Live busbars and a circuit board hang under a drone's battery tray, at 68.4 V and up to 550 A, and need a closed housing that keeps out spray and doesn't feed a fire. From the middle of the tray's underside, M4 studs point down at x = 0, ±96 and ±192 mm, y = ±72 mm, with a foam gasket round the edge. Cable grommets reach x = ±198 mm and y = -56 mm, and the wiring hangs up to 78 mm below the gasket; the spray tank's wall stands at y = -96 mm. Any water that still gets in must run out. The need is 120 a year.

One deep tray with a flange covers everything without a seam below the gasket. The body is 416 x 130 mm at the top and 86 mm deep. With its 2 mm wall that leaves 84 mm inside, so the wiring doesn't touch the floor. The 432 x 160 mm flange takes all ten studs and still clears the tank by 16 mm.

For 120 a year, vacuum forming needs only one simple tool. It asks for sloping sides and round corners: the walls lean by 3 degrees, the upright corners start at 16 mm radius, and the floor's edge has 9 mm. The flange is trimmed and its holes drilled afterwards.

Forming stretches the sheet: the body has about 2.5 times the area of its opening, so a 2 mm sheet would thin to 0.8 mm on average. I start with a 5 mm sheet, which leaves the body an average of 2 mm, with less in the floor's corners. The flange isn't stretched and stays 5 mm thick. The studs stand 12.5 mm out of the tray, so past the 2 mm of squeezed gasket and the flange they still leave 5.5 mm for a 5 mm lock nut.

I choose a V0 grade of ABS, which puts itself out, because a fault here can arc. Two 4 mm holes near the ends of the floor drain condensation.

CAD program (CadQuery, mm):

```python
"""Power cover. The origin is in the middle of the flange's top face, which lies against the gasket, 2 mm below the tray's underside."""

import cadquery as cq


def grid(xs, ys):
    return [(x, y) for x in xs for y in ys]


def both(size):
    return (size, -size)


SHELL_WALL = 2
SHELL_DRAFT = 3
POWER_BOX, POWER_BOX_H, POWER_FLANGE, POWER_SCREWS = (416, 130), 86, (432, 160), grid(range(-192, 193, 96), both(72))
POWER_DRAINS = grid(both(170), (0,))
POWER_FLANGE_T = 5  # the sheet's own thickness; forming thins the body to SHELL_WALL on average


def power_box_body(inset):
    # "YX" faces down, with its local x along y
    plan = (
        cq.Sketch()
        .rect(POWER_BOX[1] - 2 * inset, POWER_BOX[0] - 2 * inset)
        .vertices()
        .fillet(16 - inset)
        .reset()
    )
    return (
        cq.Workplane("YX")
        .placeSketch(plan)
        .extrude(POWER_BOX_H - inset, taper=SHELL_DRAFT)
        .faces("<Z")
        .edges()
        .fillet(9 - inset)
    )


flange = cq.Workplane("XY").rect(*POWER_FLANGE).extrude(-POWER_FLANGE_T)
screw_holes = cq.Workplane("XY").pushPoints(POWER_SCREWS).circle(4.5 / 2).extrude(-POWER_FLANGE_T)
drain_holes = (
    cq.Workplane("XY", origin=(0, 0, -POWER_BOX_H))
    .pushPoints(POWER_DRAINS)
    .circle(4 / 2)
    .extrude(SHELL_WALL + 1)
)

result = (
    power_box_body(0)
    .union(flange)
    .cut(power_box_body(SHELL_WALL))
    .cut(screw_holes)
    .cut(drain_holes)
)
```
